- Carries the driven magnets of a magnetic coupling on a hollow shaft, closes their magnetic circuit and passes their torque, 42 Nm, to the shaft.
- Datum: rear face of the shaft's front bearings, z = 0. Their inner rings are 76.2 mm inside and 80.6 mm outside; the ring bears on them.
- A nut clamps the other end at z = 73.49.
- Shaft: 72.94 mm, with a 4 mm wide, 20 mm long key centred at z = 13.1, its top at a radius of 39.0 mm.
- Magnets: 40 blocks, 6 x 4 x 40 mm, at z = 29.9 to 69.9, poles alternating, about 0.8 T.
- A thin sleeve of 85.2 mm bore seals the magnets in from z = 26.29 to 73.49. The space under it must stay closed to the vacuum.
- 1e-10 mbar, baked at 250 °C. Yearly need: 150.

It must conduct flux and live in ultra-high vacuum without plating, which points to 430, a magnetic stainless steel.

The blank is turned, then 40 flats are milled 38.4 mm from the axis, each 6.04 mm wide for a 6 mm magnet. Over the 73 mm bore that leaves 1.9 mm of steel. Half of each pole's flux passes there: 3 × 0.8 / 1.9 = 1.3 T, below saturation at about 1.5 T.

A cheek 3.5 mm thick and 85.14 mm across closes each end. It fits the sleeve with 0.06 mm to spare and keeps the weld away from the magnets.

The key works in an 80.5 mm hub ahead of the magnets. Its keyway reaches a radius of 39.4 mm, so under the magnets it would cut through the flats and open the sealed space. It is therefore spark-eroded blind, 24 mm long, ending 2.3 mm short of the front cheek.

CAD program (build123d, mm):

```python
"""Inner flux ring; z = 0 is the front face of the front cheek, 26.29 mm behind the brief's datum."""

from build123d import *

BREAK = 0.3
PLAY = 0.06
FRONT_W = 6.35
FRONT_SET = 3
LEDGE_Z = 3.2
NIP = 0.04  # the front bearings stand so far proud of the ledge round them
WALL_ID = 86.8
ROTOR_BORE = 73
KEY_W = 4
KEYWAY, KEYWAY_L, KEYWAY_R = 2.9, 24, 0.65
POLES, MAGNET_L, MAGNET_PLAY = 40, 40, 0.1
INNER_SEAT_R = 38.4
RUNNING_GAP = 0.4
CAN_T, CHEEK_T = 0.4, 3.5  # the can is welded to the inner flux ring's two cheeks
SPACER_D = 80.5
X_MAGNETS = 52
RING_L = MAGNET_L + 2 * MAGNET_PLAY
X_FRONT = LEDGE_Z - NIP
X_SPACER = X_FRONT + FRONT_SET * FRONT_W
X_CAN = X_MAGNETS - CHEEK_T
X_RING_END = X_MAGNETS + RING_L
X_NUT = X_RING_END + CHEEK_T
SPACER_L, CAN_L = X_CAN - X_SPACER, X_NUT - X_CAN
ROTOR_D = WALL_ID - 2 * RUNNING_GAP
CAN_BORE = ROTOR_D - 2 * CAN_T
CHEEK_D = CAN_BORE - PLAY
UP = (Align.CENTER, Align.CENTER, Align.MIN)


def rims(piece, *corners):
    """The circular edges at these (diameter, z) corners."""
    return [edge for edge in piece.edges().filter_by(GeomType.CIRCLE) for d, z in corners
            if abs(2 * edge.radius - d) < 0.001 and abs(edge.arc_center.Z - z) < 0.001]


with BuildPart() as ring:
    with BuildSketch():
        RegularPolygon(INNER_SEAT_R, POLES, major_radius=False)
    extrude(amount=CAN_L)
    with Locations((0, 0, 0), (0, 0, CAN_L - CHEEK_T)):
        Cylinder(CHEEK_D / 2, CHEEK_T, align=UP)
    with Locations((0, 0, -SPACER_L)):
        Cylinder(SPACER_D / 2, SPACER_L, align=UP)
    Hole(ROTOR_BORE / 2)
    chamfer(rims(ring, (ROTOR_BORE, -SPACER_L)), BREAK)
    with BuildSketch(Plane.XY.offset(-SPACER_L)), Locations((ROTOR_BORE / 2, 0)):
        RectangleRounded(2 * KEYWAY, KEY_W, KEYWAY_R)
    extrude(amount=KEYWAY_L, mode=Mode.SUBTRACT)

result = ring.part
```
